A Wi-Fi video module in a plastic box gives off 0.9 W through its 11 x 11 mm metal shield. Please spread that heat over the box's slotted floor.

Datum: the middle of the floor's inner face, y to the rear. The shield lies at (0, 6.5), face down on a 12 x 12 mm conductive tape. Two round screw wells, 5.1 mm across, rise at (±11.8, 0). Board posts, 3.4 mm across, stand at (±6.8, -12.8) and (±6.8, 16). The side walls are at x = ±14.9. Motor sockets hang down to 0.7 mm above the floor, from x = ±10.2 outward at y = ±10.4.

Rooms reach 35 °C. The module is switched off after three minutes at rest. The craft flies, so every gram counts. It must stay put without extra fixings, and we need 50,000 a year.

The shield covers only 121 mm², and plastic hardly carries heat sideways, so a thin sheet of well-conducting metal has to do it. Aluminium 1050 conducts well and is light.

The sheet is 27 x 24.5 mm, which fills the floor between the front and rear posts. Less its notches it has about 610 mm², five times the shield's area. The slots in the floor let air touch it from below. Still air isn't enough for long: at 10 W/m²K from both faces, 0.9 W would in the end warm the sheet by 0.9 / (2 × 0.00061 × 10) = 74 K, to 109 °C in a 35 °C room, which is too hot for the plastic. So it relies on moving air in flight and on the switch-off at rest. How hot it gets in those three minutes, straight after a flight, must still be measured.

At 0.3 mm it leaves 0.4 mm under the motor sockets, and it weighs 610 × 0.3 × 0.0027 = 0.5 g.

Two rounded notches fit round the screw wells with about 0.2 mm of play, so they place the sheet without a jig. It is blanked in one stroke from self-adhesive strip, and its corners are rounded by 1 mm.

CAD program (CadQuery, mm):

```python
"""Heat spreader."""

import cadquery as cq

SPREADER_W, SPREADER_FRONT, SPREADER_REAR, SPREADER_T, SPREADER_CORNER = 27, -10.5, 14, 0.3, 1
SPREADER_NOTCH_X, SPREADER_NOTCH_W, SPREADER_NOTCH_R = 9, 5.6, 2.5  # the cover's screw wells locate it

notches = (
    cq.Workplane("XY")
    .rarray(2 * SPREADER_NOTCH_X + SPREADER_W, 1, 2, 1)
    .rect(SPREADER_W, SPREADER_NOTCH_W)
    .extrude(SPREADER_T)
    .edges("|Z")
    .fillet(SPREADER_NOTCH_R)
)

result = (
    cq.Workplane("XY")
    .center(0, (SPREADER_FRONT + SPREADER_REAR) / 2)
    .rect(SPREADER_W, SPREADER_REAR - SPREADER_FRONT)
    .extrude(SPREADER_T)
    .cut(notches)
    .faces("<X or >X")
    .edges("|Z")
    .fillet(SPREADER_CORNER)
)
```
